- This ring surrounds the upper end of a hand pipette's plunger stem and holds a separate thumb cap on it.
- All heights are measured down from the stem's end.
- Stem: a PA6 tube of 11.5 mm diameter with a 7.9 mm bore, passing right through the ring. A groove 0.3 mm deep runs round it, deepest at 6.6 to 6.8 mm, with a 45° flank above and a long slope below, ending at 7.7 mm.
- Thumb cap: its 17.7 mm rim seats at 0.7 mm. Its 14.4 mm spigot reaches down to 3.5 mm and has a 0.3 mm bead with its crest at 2.2 to 2.4 mm.
- Handle's top face: 18.2 mm down at rest and 9.7 mm down when the plunger is pressed. The ring must not touch it.
- Load: the thumb's force, up to 40 N, goes from the cap straight into the stem. The ring must stay on when the 100 g handle is lifted by it (1 N).
- Quantity: 15,000 a year, used at 4 to 40 °C and wiped with warm water or isopropanol.

The thumb's force bypasses this part, so it can be an open ring that only has to hold on to the stem and hold the cap. It is injection moulded in PA6, which is tough enough to snap over both.

A 0.3 mm bead in the bore drops into the stem's groove. Passing the stem takes 0.3 / 5.75 = 5.2% of stretch, shared between ring and stem. The bead's lower slope is 0.9 mm long to ease it on, and its upper flank is 45° to hold.

Above the bore, a recess 14.4 mm across and 3 mm deep takes the cap's spigot. Its floor lies 0.2 mm below the spigot's end, so the spigot cannot bottom there and lift the cap off the stem.

The mould parts the bore at the bead's crest. The recess's groove has to strip off the core, which stretches the wall by 0.3 / 7.2 = 4.2%, so the mould ring round the outside draws off first.

The ring is 18.5 mm across, with 40 shallow flutes. Its underside is 8 mm below the stem's end and clears the handle by 1.7 mm when pressed.

The model, in CadQuery:

```python
"""Button. Z runs upward, with the stem's end at Z = 191.2."""

import math
import cadquery as cq

RING = 0.3
RIBS = 40
STEM_D = 11.5
BUTTON_Z = 183.2
BUTTON_WAIST = 187
BUTTON_RIM = 190.5
BUTTON_D = 18.5
BUTTON_RECESS = 14.4
STEM_RING_Z, RECESS_Z, TOP_RING_Z = 184.6, 187.5, 189


def turned(*points):
    """A solid of revolution about Z from (radius, z) points."""
    return cq.Workplane("XZ").polyline(points).close().revolve(360, (0, 0, 0), (0, 1, 0))


def snap_ring(r, z, height=RING, lead=1):
    """A bead on radius r with its crest at z, or its groove; the long slope leads in, the short one holds"""
    root, hold = r - math.copysign(0.3, height), z - abs(height) * lead
    return turned((root, hold), (r, hold), (r + height, z), (r + height, z + 0.2 * lead), (r, z + 1.1 * lead), (root, z + 1.1 * lead))


# An open ring: the stem passes through it and takes the thumb's force from the top
r, seat = BUTTON_D / 2, STEM_D / 2
button = (
    turned((seat, BUTTON_Z), (r - 0.9, BUTTON_Z), (r, BUTTON_WAIST), (r - 0.3, BUTTON_RIM), (BUTTON_RECESS / 2, BUTTON_RIM),
           (BUTTON_RECESS / 2, RECESS_Z), (seat, RECESS_Z))
    .faces("<Z").edges(cq.selectors.RadiusNthSelector(-1)).fillet(2.2)
    .union(snap_ring(seat, STEM_RING_Z, -RING, -1))
    .cut(snap_ring(BUTTON_RECESS / 2, TOP_RING_Z, RING, -1))
)

flute = cq.Solid.makeCone(0.3, 0.6, BUTTON_RIM - BUTTON_WAIST)
flutes = (
    cq.Workplane("XY", origin=(0, 0, BUTTON_WAIST))
    .polarArray(r, 0, 360, RIBS)
    .eachpoint(lambda loc: flute.moved(loc), useLocalCoordinates=True)
)

result = button.cut(flutes)
```
